In an indoor switch this part takes the handle's turn to a spring mechanism, but only after 26° of free play, so that the spring can run ahead of the hand. It turns 64° anticlockwise on an 8 mm pivot, in a 3 mm space between a fixed plate in front and the handle's stud plate behind, which a wave washer draws up to the cam, so that the space follows the cam's thickness; measured from the pivot, anticlockwise from the right as seen from the front with the switch off, the handle's two 9 mm sleeves stand at 15 mm radius, -15° and 165°, and a fixed 8 mm pin that must end the turn both ways at 28 mm, 20°. Two rivets with 5 mm tails, at 32 mm, 262° and 30 mm, 55°, tie it to a second cam 6 mm behind; the first rivet also swings an interlock bar, which runs 1 mm behind this cam and is backed by its rim; the handle can apply 130 N × 185 mm = 24 N·m, and 3,000 are needed a year.

Free play, drive and end stops can all be slots in one flat disc, so the cam is 3 mm S355, laser cut and zinc plated, with no bends.

Two curved slots, 9.6 mm wide, let the sleeves run 26° before their ends drive the cam. Each sleeve then pushes with 24,000/(2 × 15) = 800 N, or 30 MPa on 9 × 3 mm. A third slot, 8.6 mm wide, runs over the fixed pin and ends the turn at 64°. There the hand's full torque presses on the pin with 24,000/28 = 860 N, and the spring adds at most as much, since the hand must be able to overcome it: 1,720 N in all, or 72 MPa on 8 × 3 mm. The blow as the spring throws the cam over is not in these sums. From dead centre, halfway, the cam has 32° to run but only 26° free, so the sleeve slots can strike the handle's sleeves up to 6° before the third slot strikes the pin; switching trials must still show that the pin, the sleeves and the ends of all three slots stand it.

The stop slot leaves a 3.9 mm web to the sleeve slots, and the disc's 37 mm radius leaves 4.7 mm of rim outside it. At the rivets the plain disc would leave only 2.4 mm outside the farther hole, so lobes 18 mm wide bring that to 6.4.

The rivet holes are countersunk in front, because the cam runs flat against the fixed plate and a raised head would scrape.

The part in CadQuery (millimetres):

```python
"""Front cam. The handle's sleeves drive it by the ends of two slots; a third runs over the stop pin. Its rim backs the interlock bar."""

from math import cos, degrees, radians, sin
import cadquery as cq

LEVER = 3
PIVOT_D = 8
THROW = 90
LOST = 26  # free play between handle and cam: past dead centre the main spring runs ahead of the hand
STUD_R = 15
STUD_ANGLE = -15
STUD_SLEEVE_D = 9
CAM_THROW = THROW - LOST
SPACERS = ((32, 262), (30, 55))  # radius and angle; the first works the interlock bar
STOP_R, STOP_ANGLE, STOP_D = 28, 20, 8


def polar(r, angle, centre=(0, 0)):
    return centre[0] + r * cos(radians(angle)), centre[1] + r * sin(radians(angle))


def arc_slot(r, start, sweep, width, pin_d):
    """A curved slot whose ends stop a pin after the given sweep."""
    trim = degrees((width - pin_d) / 2 / r)
    first, last = start + trim, start + sweep - trim
    middle = (first + last) / 2
    inner, outer = r - width / 2, r + width / 2
    return (
        cq.Workplane("XY")
        .moveTo(*polar(inner, first))
        .threePointArc(polar(inner, middle), polar(inner, last))
        .threePointArc(polar(width / 2, last + 90, polar(r, last)), polar(outer, last))
        .threePointArc(polar(outer, middle), polar(outer, first))
        .threePointArc(polar(width / 2, first - 90, polar(r, first)), polar(inner, first))
        .close()
        .extrude(LEVER)
    )


spacers = [polar(*spacer) for spacer in SPACERS]

cam = (
    cq.Workplane("XY")
    .circle(37)
    .extrude(LEVER)
    .union(cq.Workplane("XY").pushPoints(spacers).circle(9).extrude(LEVER))
)
for angle in (STUD_ANGLE, STUD_ANGLE + 180):
    cam = cam.cut(arc_slot(STUD_R, angle, LOST, STUD_SLEEVE_D + 0.6, STUD_SLEEVE_D))
cam = cam.cut(arc_slot(STOP_R, STOP_ANGLE - CAM_THROW, CAM_THROW, STOP_D + 0.6, STOP_D))
cam = (
    cam.faces(">Z")
    .workplane(origin=(0, 0, LEVER))
    .hole(PIVOT_D + 0.1)
    .faces(">Z")
    .workplane(origin=(0, 0, LEVER))
    .pushPoints(spacers)
    .cskHole(5.2, 8, 90)
)

result = cam
```
